We need the lower shell of the sealed pod that holds a pool robot's motor, battery and board. It must stay dry at 2 m depth and come off for a battery change. Heights are above the pool floor, positions from the central axis.

The lid's flange, 128 mm across, lies at 98. It has a spigot 95.5 mm across, a 3.4 mm locating peg and eight 2.9 mm screw holes at radius 58.5. The seal is a 100 x 2.5 mm O-ring. Below, the pod hangs in a well 99.9 mm wide at its top. A filter mesh with a 96 mm hole lies round it at 63.3 and must be closed off there.

Inside go a pack of 37 x 37 x 68 mm, centred 22 mm off the axis, and a hot motor, 36 mm across, 20.4 mm off on the other side, down to 29. A 16 mm button, an M12 charging socket with a plug cap and two M4 electrodes face down. An M10 socket faces sideways at 78. 50,000 a year.

The mesh decides the outline. Below 63.3 the shell has a radius of at most 47.4 mm and passes the mesh's hole. Above, it steps out to 50.5 mm, and that shoulder lies on the mesh and closes it off.

It is moulded in ABS with 3 mm walls. At 2 m the water presses with 0.02 MPa. The floor, 43.8 mm in radius inside, then sees 1.27 x 0.02 x 43.8² / 3² = 5.4 MPa, which leaves room for the stress round its holes.

The O-ring's groove is 2 mm deep, so the cord is squeezed by a fifth. The eight screws go in from below, 45 mm apart, so the shell comes off alone.

A cradle, 2.4 mm thick at its foot and 1.25 mm at its top, holds the pack nearly to its top and screens it from the motor. A slot lets its leads out. Button and electrodes have recesses for O-rings, and a short collar takes the charging socket's cap. The side socket sits between two flats, and a single slide forms its hole and outer seat.

CAD program (FreeCAD, mm):

```python
"""Pod shell."""

import math

import FreeCAD as App
import Part
from FreeCAD import Vector

DRAFT = 0.6
PLAY = 0.3  # round the battery, at the cradle's foot
CLEAR = 3.2
BOSS = 6.6
WELL_TOP = 60
FILTER_WALL = 3
MESH_T = 0.3
FILTER_TOP = WELL_TOP + FILTER_WALL
LUG_T = 3
POD_WALL, POD_Z, POD_R, POD_NECK_R, POD_TOP, POD_FLANGE_R = 3, 19, 47.4, 51, 98, 64
POD_STEP = FILTER_TOP + MESH_T
POD_SCREW_R = 58.5
POD_SCREWS = 8
POD_PEG_AT, POD_PEG_D = (-POD_SCREW_R, 0), 3.4  # clocks the shell on the lid
ORING_BORE, ORING_CORD = 100, 2.5
PACK_X = -22
PACK_Y = -3
PACK_W = 37
CRADLE_T, CRADLE_TOP, CRADLE_SLOT_X, CRADLE_SLOT_W = 2.4, 88, -20, 12
BOARD_Y = 24
BUTTON_AT = (5, -31)
BUTTON_D = 16
BUTTON_CORD = 1.5
SOCKET_AT, PORT_D, PORT_H = (0, 33), 16, 6
ELECTRODES = ((33, -8), (33, 8))
ELECTRODE_D = 4
ELECTRODE_CORD = 1
JACK_Z, JACK_D, JACK_INSIDE, JACK_OUTSIDE = 78, 10, 46.6, 50.2  # the wheel sensor's socket


def section(points):
    """A closed outline through (u, v) points; a third number rounds that corner."""
    corners = [Vector(p[0], p[1], 0) for p in points]
    count = len(corners)
    trims = []
    for k, p in enumerate(points):
        corner = corners[k]
        if len(p) == 2:
            trims.append([corner])
            continue
        radius = p[2]
        back = (corners[k - 1] - corner).normalize()
        ahead = (corners[(k + 1) % count] - corner).normalize()
        half = back.getAngle(ahead) / 2
        inward = (back + ahead).normalize()
        reach = radius / math.tan(half)
        trims.append([corner + back * reach, corner + inward * (radius / math.sin(half) - radius), corner + ahead * reach])
    edges = []
    for k, trim in enumerate(trims):
        if len(trim) == 3:
            edges.append(Part.Arc(*trim).toShape())
        edges.append(Part.LineSegment(trim[-1], trims[(k + 1) % count][0]).toShape())
    return Part.Wire(edges)


def revolved(points):
    """A solid of revolution about Z from (radius, z) points."""
    profile = section(points).rotated(Vector(0, 0, 0), Vector(1, 0, 0), 90)
    return Part.Face(profile).revolve(Vector(0, 0, 0), Vector(0, 0, 1), 360)


def circle_of(radius, angles):
    return [(radius * math.cos(math.radians(a)), radius * math.sin(math.radians(a))) for a in angles]


def evenly(count, first=0):
    return [first + 360 * k / count for k in range(count)]


def post(at, d, z0, z1, draft=DRAFT):
    """A round boss or core pin, d across at z0, which narrows by the draft toward z1."""
    base, axis, length = Vector(at[0], at[1], z0), Vector(0, 0, z1 - z0), abs(z1 - z0)
    if not draft:
        return Part.makeCylinder(d / 2, length, base, axis)
    tip = d / 2 - length * math.tan(math.radians(draft))
    return Part.makeCone(d / 2, tip, length, base, axis)


def block(xs, ys, z0, z1, draft=DRAFT):
    """A rib, pad or pocket that spans xs and ys at z0 and narrows by the draft toward z1."""
    lean = abs(z1 - z0) * math.tan(math.radians(draft))
    rims = []
    for z, e in ((z0, 0), (z1, lean)):
        a = Vector(xs[0] + e, ys[0] + e, z)
        b = Vector(xs[1] - e, ys[0] + e, z)
        c = Vector(xs[1] - e, ys[1] - e, z)
        d = Vector(xs[0] + e, ys[1] - e, z)
        rims.append(Part.makePolygon([a, b, c, d, a]))
    return Part.makeLoft(rims, True, True)


def span(width, middle=0):
    return middle - width / 2, middle + width / 2


POD_PLACES = circle_of(POD_SCREW_R, evenly(POD_SCREWS, 180 / POD_SCREWS))
POD_FLOOR = POD_Z + POD_WALL
POD_BORE_R = POD_NECK_R - POD_WALL
ORING_R, ORING_DEEP = (ORING_BORE + ORING_CORD) / 2, 0.8 * ORING_CORD


def cradle_plan(outset, z):
    """Round the battery on three sides, and on through the pod's wall on the fourth."""
    x0, x1 = span(2 * (PACK_W + outset), PACK_X - PACK_W / 2)
    y0, y1 = span(PACK_W + 2 * outset, PACK_Y)
    r = PACK_W / 4 + outset
    return section([(x0, y0, r), (x1, y0, r), (x1, y1, r), (x0, y1, r)]).translated(Vector(0, 0, z))


def make_cradle():
    """It holds the cells to their top and screens them from the motor."""
    # after an hour in water of 28 C they are at about 46 C
    w = POD_WALL
    lean = (CRADLE_TOP - POD_FLOOR) * math.tan(math.radians(0.5))
    outside = Part.makeLoft([cradle_plan(PLAY + CRADLE_T, POD_FLOOR), cradle_plan(PLAY + CRADLE_T - lean, CRADLE_TOP)], True, True)
    inside = Part.makeLoft([cradle_plan(PLAY, POD_FLOOR), cradle_plan(PLAY + lean, CRADLE_TOP)], True, True)
    cradle = outside.cut(inside)
    cradle = cradle.cut(block(span(CRADLE_SLOT_W, CRADLE_SLOT_X), (PACK_Y, BOARD_Y), CRADLE_TOP, POD_FLOOR + 8))  # for the leads
    ribs = [block((-POD_NECK_R, PACK_X - PACK_W / 2 - PLAY), span(2.4, y), POD_FLOOR, POD_STEP + w, draft=0.5)
            for y in span(PACK_W / 2, PACK_Y)]
    room = revolved([(0, POD_Z), (POD_R - w / 2, POD_Z), (POD_R - w / 2, POD_STEP + w / 2),
                     (POD_NECK_R - w / 2, POD_STEP + w / 2), (POD_NECK_R - w / 2, POD_TOP), (0, POD_TOP)])
    return cradle.multiFuse(ribs).common(room)


def make_pod_shell():
    w, flange = POD_WALL, POD_TOP - 4
    shell = revolved([
        (0, POD_Z), (POD_R - 0.6, POD_Z, 3), (POD_R, POD_STEP), (POD_NECK_R - 0.5, POD_STEP), (POD_NECK_R, flange),
        (POD_FLANGE_R - 0.1, flange), (POD_FLANGE_R, POD_TOP),
        (ORING_R + 1.7, POD_TOP), (ORING_R + 1.6, POD_TOP - ORING_DEEP), (ORING_R - 1.6, POD_TOP - ORING_DEEP), (ORING_R - 1.7, POD_TOP),
        (POD_BORE_R + 0.4, POD_TOP), (POD_BORE_R, POD_TOP - 0.6),
        (POD_BORE_R - 0.5, POD_STEP + w), (POD_R - w, POD_STEP + w), (POD_R - w - 0.6, POD_FLOOR, 0.6), (0, POD_FLOOR)])
    shell = shell.fuse(make_cradle())
    shell = shell.fuse(post(SOCKET_AT, PORT_D + 4.4, POD_Z + 1, POD_Z - PORT_H))
    shell = shell.fuse(block(span(JACK_D + 6), (JACK_INSIDE, POD_BORE_R + 1), POD_STEP + 1, JACK_Z + 8, draft=0))  # flats for the sensor's socket, M10
    shell = shell.removeSplitter()

    holes = []
    for place in POD_PLACES:  # screwed from below, so that the shell comes off alone
        holes.append(post(place, CLEAR, flange, POD_TOP, draft=0))
        holes.append(post(place, BOSS - 0.4, flange, POD_TOP - LUG_T, draft=0))
    holes.append(post(POD_PEG_AT, POD_PEG_D + 0.4, flange, POD_TOP))
    # panel button M16
    holes.append(post(BUTTON_AT, BUTTON_D + 0.2, POD_Z, POD_FLOOR, draft=0))
    holes.append(post(BUTTON_AT, BUTTON_D + 2.6 * BUTTON_CORD, POD_Z, POD_Z + 0.8 * BUTTON_CORD, draft=0))
    holes.append(post(SOCKET_AT, PORT_D, POD_Z - PORT_H, POD_Z))
    holes.append(post(SOCKET_AT, 12.2, POD_Z, POD_FLOOR, draft=0))  # DC socket 5.5 x 2.1, M12
    for place in ELECTRODES:  # each flange bears on 37 mm2 round its O-ring
        holes.append(post(place, ELECTRODE_D + 0.1, POD_Z, POD_FLOOR, draft=0))
        holes.append(post(place, ELECTRODE_D + 2.4 * ELECTRODE_CORD, POD_Z, POD_Z + 0.8 * ELECTRODE_CORD, draft=0))
    along_y = Vector(0, 1, 0)
    holes.append(Part.makeCylinder((JACK_D + 0.2) / 2, POD_NECK_R - JACK_INSIDE, Vector(0, JACK_INSIDE, JACK_Z), along_y))
    holes.append(Part.makeCylinder((JACK_D + 4.5) / 2, POD_NECK_R + 1 - JACK_OUTSIDE, Vector(0, JACK_OUTSIDE, JACK_Z), along_y))
    for hole in holes:
        shell = shell.cut(hole)
    return shell.removeSplitter()


result = make_pod_shell()
Part.show(result)
```
